The right forearm of a toy robot is a dart launcher, and its rear shell half must hold a round gearbox, a muzzle and the upper arm in line. In mm down the forearm from the elbow's centre: the upper arm, 26 across, ends at 16.2 with a 7.9 cross hole at 9; the gearbox, 52 across, lies from 44 to 62, with its motor reaching up to 17.5 and a key 4 wide in the split, 28.5 from the centre on the body's side; and the muzzle tube, 46.4 across, has flanges 48.4 across from 87.6 to 90.4. A 4 mm hose with a collar (neck 5.4 × 2.4, inner flange 8) enters on the outer side at 42, and the front half has screw bosses at 9 on the middle line, 4 ahead of the split, at 26, 20 toward the body, and at 81, 19.5 to either side; they end in spigots, 4.6 across and 1.2 long, and take 2.6 × 8 tapping screws with heads 4.9 across. A stalled drive twists with 0.38 N m, a child pulls with 90 N, and 100,000 are needed a year.

Here the shell is also the frame of the mechanism, so ribs do most of the work. A wide one, bored to 52.2 mm, carries the gearbox round its middle. Narrow ones above and below keep it from sliding, and a fourth holds the muzzle's flanges against the front end.

The gearbox's key lies in a notch of the wide rib. A stall puts 0.38 N m / 27 mm = 14 N on it, about 5 MPa on the rib's 1.1 mm edge. Without the key, friction alone would have to hold the box.

I mould the half in ABS with 2 mm walls, and round the ribs' roots by 0.5 mm against cracks from drops. The elbow's screw tube passes through the upper arm's cross hole and takes the pull. The hose's collar is caught in a half seat in the outer knob.

Two of the four screws sit beside the muzzle, where the shells would otherwise gape. Their heads all enter from this side.

The model, in FreeCAD:

```python
"""Launcher back."""

import math
import FreeCAD as App
import Part
from FreeCAD import Vector

WALL = 2.0
THIN_WALL = 1.5
RIB_DRAFT = 0.6
RIB = 1.1  # at its tip
ROOT_COVE = 0.5
PLAY = 0.2  # of a moulded journal
FAR = 60  # beyond every shell
HOSE_D = 4
HOSE_COLLAR = [(8, 2), (5.4, 2.4), (7, 1.2)]  # inner flange, neck and outer flange, each across and long; the halves close round the neck
KNOB_WALL = 34.5
ARM_D = 26
BARREL_TOP = [[(0, 1.2), (20.5, -1)], [(20.5, -1), (22, -2.5)], [(22, -2.5), (22.5, -5.5)], [(22.5, -5.5), (26, -7.5)]]  # radius, Y
GUN_BARREL = [*BARREL_TOP, [(26, -7.5), (30.5, -19), (33, -36), (33.3, -52), (31.5, -69)], [(31.5, -69), (27.5, -74)], [(27.5, -74), (26.8, -91)],
              [(26.8, -91), (25, -93)], [(25, -93), (0, -94.3)]]
KNOB_Y, KNOB_D, KNOB_X = -42, 21, 37.5
RIM_LUG, RIM_LUG_Y, RIM_LUG_R, SIDE_PAD = (5, 4.5), -4.5, (19, 24.5), (-33, -11, 4.5)  # four lugs round the elbow, and a pad above the inner knob
MUZZLE_D = 46.4
MUZZLE_FROM = -89
TUBE_D, COUNTERBORE_D, CLEARANCE_D = 7.6, 5.2, 2.9
SPIGOT_D, SPIGOT, SEAT = 4.6, 1.2, 3
ELBOW_SCREW = (0, -9)
GUN_SCREWS = [ELBOW_SCREW, (20, -26), (-19.5, -81), (19.5, -81)]
TUBE_REACH = {ELBOW_SCREW: 4}
GUN_BOX_Y, GUN_BOX_D, GUN_BOX_DEPTH = -45.5, 52, 15


def sin(degrees):
    return math.sin(math.radians(degrees))


def cos(degrees):
    return math.cos(math.radians(degrees))


def tan(degrees):
    return math.tan(math.radians(degrees))


def polar(r, angle, centre=(0, 0)):
    return centre[0] + r * cos(angle), centre[1] + r * sin(angle)


def shifted(points, by, closed=True):
    """A polygon with every side moved to its left."""
    out = []
    for k, p in enumerate(points):
        sides = [(points[k - 1], p), (p, points[(k + 1) % len(points)])]
        if not closed and k == 0:
            sides = sides[1:]
        elif not closed and k == len(points) - 1:
            sides = sides[:1]
        normals = [Vector(a[1] - b[1], b[0] - a[0], 0).normalize() for a, b in sides]
        mitre = (normals[0] + normals[-1]) * (1 / (1 + normals[0].dot(normals[-1])))
        out.append((p[0] + by * mitre.x, p[1] + by * mitre.y))
    return out


def outline(points, z, grow=0, corner=0):
    """A flat wire through the points, grown all round; the corners of an oblong can be rounded."""
    if sum(a[0] * b[1] - a[1] * b[0] for a, b in zip(points, points[1:] + points[:1])) < 0:
        points = points[::-1]
    points = [Vector(x, y, z) for x, y in shifted(points, -grow)]
    if not corner:
        return Part.makePolygon(points + points[:1])
    edges = []
    for k, p in enumerate(points):
        q = points[(k + 1) % len(points)]
        back = (points[k - 1] - p).normalize() * corner
        ahead = (q - p).normalize() * corner
        middle = p + back + ahead - (back + ahead).normalize() * corner
        edges.append(Part.Arc(p + back, middle, p + ahead).toShape())
        edges.append(Part.LineSegment(p + ahead, q - ahead).toShape())
    return Part.Wire(edges)


def oblong(x0, x1, y0, y1):
    return [(x0, y0), (x1, y0), (x1, y1), (x0, y1)]


def prism(points, z0, z1, corner=0, draft=0):
    """An outline drawn from z0 to z1, narrowing by its draft on the way."""
    foot = outline(points, z0, 0, corner)
    if not draft:
        return Part.Face(foot).extrude(Vector(0, 0, z1 - z0))
    loss = abs(z1 - z0) * tan(draft)
    top = outline(points, z1, -loss, corner and max(corner - loss, 0.3))
    return Part.makeLoft([foot, top], True, True)


def post(at, d, z0, z1, draft):
    """A round post or pin down along Z, d across at z0, narrowing by its draft toward z1."""
    body = Part.makeCone(d / 2, d / 2 - (z0 - z1) * tan(draft), z0 - z1)
    turn = App.Rotation(Vector(0, 0, 1), 37) * App.Rotation(Vector(1, 0, 0), 180)
    body.Placement = App.Placement(Vector(at[0], at[1], z0), turn)
    return body


def along(edge, *parts):
    """Points on an edge, at these parts of its way."""
    first, last = edge.FirstParameter, edge.LastParameter
    return [edge.valueAt(first + t * (last - first)) for t in parts]


def off_level(shape, z):
    """The edges that don't lie at that height."""
    return [edge for edge in shape.Edges
            if not edge.Degenerated and any(abs(p.z - z) >= 1e-3 for p in along(edge, 0, 0.4, 1))]


def spun(runs, at=(0, 0), heading=90, inset=0):
    """A body of revolution about a line of the seam plane. runs: lines and curves of (radius, distance along), from the axis round to the axis."""
    points = [runs[0][0], *(p for run in runs for p in run[1:])]
    points = shifted(points, inset if points[-1][1] > points[0][1] else -inset, closed=False)
    points[0], points[-1] = (0, points[0][1]), (0, points[-1][1])
    points = [Vector(*polar(s, heading, at), r) for r, s in points]
    edges = []
    start = 0
    for run in runs:
        span = points[start:start + len(run)]
        start += len(run) - 1
        if len(span) == 2:
            edges.append(Part.LineSegment(span[0], span[1]).toShape())
        else:
            curve = Part.BSplineCurve()
            curve.interpolate(span)
            edges.append(curve.toShape())
    edges.append(Part.LineSegment(points[-1], points[0]).toShape())
    return Part.Face(Part.Wire(edges)).revolve(Vector(at[0], at[1], 0), Vector(*polar(1, heading), 0), 360)


def lines(*points):
    return [[a, b] for a, b in zip(points, points[1:])]


def bore(d, start, end, at=(0, 0), heading=90):
    """A round way along a line of the seam plane; its ends are coned for draft."""
    cone = math.copysign(d / 2 * tan(3), end - start)
    return spun(lines((0, start - cone), (d / 2, start), (d / 2, end), (0, end + cone)), at, heading)


def rib(points):
    """A drafted rib from beyond the seam out to the shell's wall."""
    return prism(points, 3, -FAR, draft=-RIB_DRAFT)


def boss(at):
    """A tube that takes a screw's head."""
    return post(at, TUBE_D, TUBE_REACH.get(at, 9), -FAR, -0.5)


def screw_holes(spots):
    """Counterbores with a seat for the head and a socket for the spigot."""
    holes = []
    for at in spots:
        z = TUBE_REACH.get(at, 0)
        socket = post(at, SPIGOT_D + PLAY, z + 1, z - SPIGOT - 0.1, 1)
        holes.append(socket.fuse([post(at, CLEARANCE_D, z, z - SEAT - 1, -1), post(at, COUNTERBORE_D, z - SEAT, -FAR, -0.5)]))
    return holes


def beyond_seam():
    return prism(oblong(-200, 200, -200, 400), 0, FAR)


def centred(w, h, at=(0, 0)):
    return oblong(at[0] - w / 2, at[0] + w / 2, at[1] - h / 2, at[1] + h / 2)


ELBOW_RIB_Y = -14.8


def forearm_form(inset=0):
    r, end = KNOB_D / 2 - inset, KNOB_X - 1.6 * inset
    knobs = spun(lines((0, -end - 0.5), (r - 1, -end), (r, 1 - end), (r, end - 1), (r - 1, end), (0, end + 0.5)), (0, KNOB_Y), 0)
    return spun(GUN_BARREL, inset=inset).fuse(knobs.translated(Vector(0, 0, 0.15 * inset)))


def collar_seat(wall, end, at, heading):
    """The way for a hose and its collar, along a line of the seam plane."""
    (inner, behind), (neck, long), (outer, ahead) = [(d / 2 + 0.05, z) for d, z in HOSE_COLLAR]
    r = HOSE_D / 2 + 0.1
    steps = [(0, -behind - 2), (inner, -behind - 1.5), (inner, 0), (neck, 0.04), (neck, long - 0.08), (outer, long - 0.04),
             (outer, long + ahead + 0.1), (r, long + ahead + 0.2), (r, end - wall), (0, end - wall + 0.2)]
    return spun(lines(*((radius, wall + z) for radius, z in steps)), at, heading)


GUN_BOX_KEY = (GUN_BOX_D / 2 + 2.5, 4)


def forearm_ways():
    lid = GUN_BOX_Y - GUN_BOX_DEPTH - THIN_WALL
    ways = [bore(ARM_D + PLAY, -4, 2), collar_seat(KNOB_WALL, KNOB_X + 3, (0, KNOB_Y), 180)]
    ways += [bore(KNOB_D - 7, way * (KNOB_X - 0.7), way * 40, (0, KNOB_Y), 0).translated(Vector(0, 0, 0.3)) for way in (-1, 1)]
    return ways + [bore(MUZZLE_D + PLAY, MUZZLE_FROM, -96), bore(MUZZLE_D - 6, MUZZLE_FROM + 4, MUZZLE_FROM),
                   bore(GUN_BOX_D - 2.4, GUN_BOX_Y + 5, lid - 4), bore(GUN_BOX_D + PLAY, GUN_BOX_Y + 1, lid + 1),
                   prism(oblong(0, GUN_BOX_KEY[0] + PLAY, GUN_BOX_Y + 1, lid + 1), -GUN_BOX_KEY[1] / 2 - 0.1, GUN_BOX_KEY[1] / 2 + 0.1)]


def gun_ribs():
    """The gearbox lies between the first and the third; the fourth holds the muzzle's flanges."""
    lid = GUN_BOX_Y - GUN_BOX_DEPTH - THIN_WALL
    return [rib(centred(w, RIB, (0, y))) for w, y in ((40, GUN_BOX_Y + THIN_WALL + 1), (80, GUN_BOX_Y - 7), (40, lid - 1), (26, MUZZLE_FROM + 2.3))]


def ribbed(room, ribs):
    """The bays that ribs leave of a half shell's room, with the ribs' roots rounded."""
    mouth = 2
    bays = room.cut([beyond_seam().translated(Vector(0, 0, mouth)), *ribs]).Solids

    def on_rib(edge):
        ends = [Part.Vertex(p) for p in along(edge, 0, 0.5, 1)]
        return any(all(plate.distToShape(p)[0] < 1e-3 for p in ends) for plate in ribs)

    return [bay.makeFillet(ROOT_COVE, [edge for edge in off_level(bay, mouth) if on_rib(edge)]) for bay in bays]


def forearm_half():
    room = forearm_form(WALL)
    ribs = [rib(centred(80, RIB, (0, ELBOW_RIB_Y))), *gun_ribs()]

    lugs = [prism(centred(*RIM_LUG, (0, RIM_LUG_Y)), -RIM_LUG_R[0], -RIM_LUG_R[1], corner=0.8, draft=3)]
    lugs += [prism(centred(RIM_LUG_R[1] - RIM_LUG_R[0], RIM_LUG[1], (way * sum(RIM_LUG_R) / 2, RIM_LUG_Y)), 0, -RIM_LUG[0] / 2, corner=0.8, draft=3) for way in (-1, 1)]
    pad = spun(GUN_BARREL, inset=-0.8).common(prism(oblong(20, 40, *SIDE_PAD[:2]), 1, -SIDE_PAD[2], draft=10))
    part = forearm_form().fuse([*lugs, pad])

    # the elbow's tube reaches beyond the seam, the others end at it
    hollow = bore(ARM_D + PLAY, ELBOW_RIB_Y - 3, ELBOW_RIB_Y + 3).fuse(ribbed(room, ribs))
    hollow = hollow.cut([boss(at) for at in GUN_SCREWS if at not in TUBE_REACH])
    hollow = hollow.fuse(beyond_seam()).cut(boss(ELBOW_SCREW))

    part = part.cut(hollow).cut(forearm_ways())
    return part.cut(screw_holes(GUN_SCREWS)).removeSplitter()


result = forearm_half()
Part.show(result)
```
